This piece is the end stop of a robot's turning base. It hangs from the turning frame and meets a lug on the fixed base, and it must swing aside so that the robot keeps its full 360°.

All sizes are from the centre of its axle, a 16 mm hardened dowel 55 long that is pressed into it, turns in the frame and points at the robot's axis, 170 mm away:

- Slot in the frame above: 35 mm along the axle, 48.5 across it, 41 high.
- Lug: 16 mm wide at its top, which lies 60 mm below; the floor beside it is 96 below.
- Opposite the lug, the stop passes over a buttress of the base, whose top is 89 below.
- Swing about 23° each way, then bear on the slot's wall.
- Hold 9 kN, applied up to 65 mm from the axle, without damage.
- Once, in a runaway, absorb 1,130 J; it may bend but not pass the lug, and is then replaced.
- Dusty indoor air; 1,000 a year plus spares.

The stop has to be strong in service yet bend, not snap, in a runaway. That suits heat-treated 42CrMo4 bar, turned, cross-drilled and reamed, then blackened against rust.

The lower part is 26 mm across and reaches 85 mm down, 25 past the lug's top, 11 clear of the floor beside it and 4 clear of the buttress. At its neck, 19 mm below the axle, 9 kN gives 9,000 × 46 / 1,726 = 240 MPa. The head is 34 mm across to carry the axle hole. The hole lies along the neutral line of bending, which leaves about 180 MPa there.

Above the head a cone narrows to 20 mm at a height of 38. Swung 23°, its tip reaches 24.1 mm sideways and meets the slot's wall at 24.25. Absorbing 1,130 J is estimated to bend the pin by 30°, which a test must confirm.

The part in FreeCAD (millimetres):

```python
"""Stop pin."""

import FreeCAD as App
import Part
from FreeCAD import Vector

STOP_PIN_D = 26
STOP_PIN_LENGTH = 85
STOP_HEAD = (34, 14)
STOP_TAIL = (20, 38)
STOP_AXLE = (16, 55)
lead = 1.5

# The half section (radius, z), with a lead-in chamfer on the square outer edge
section = [
    (0, -STOP_PIN_LENGTH),
    (STOP_PIN_D / 2 - lead, -STOP_PIN_LENGTH),
    (STOP_PIN_D / 2, -STOP_PIN_LENGTH + lead),
    (STOP_PIN_D / 2, -STOP_HEAD[1] - 5),
    (STOP_HEAD[0] / 2, -STOP_HEAD[1]),
    (STOP_HEAD[0] / 2, STOP_HEAD[1]),
    (STOP_TAIL[0] / 2, STOP_TAIL[1]),
    (0, STOP_TAIL[1]),
]
outline = Part.makePolygon([Vector(r, 0, z) for r, z in section + section[:1]])
pin = Part.Face(outline).revolve(Vector(0, 0, 0), Vector(0, 0, 1), 360)

# The axle's hole, across the head
axle = Part.makeCylinder(STOP_AXLE[0] / 2, STOP_HEAD[0] + 2, Vector(-STOP_HEAD[0] / 2 - 1, 0, 0), Vector(1, 0, 0))

result = pin.cut(axle)
Part.show(result)
```
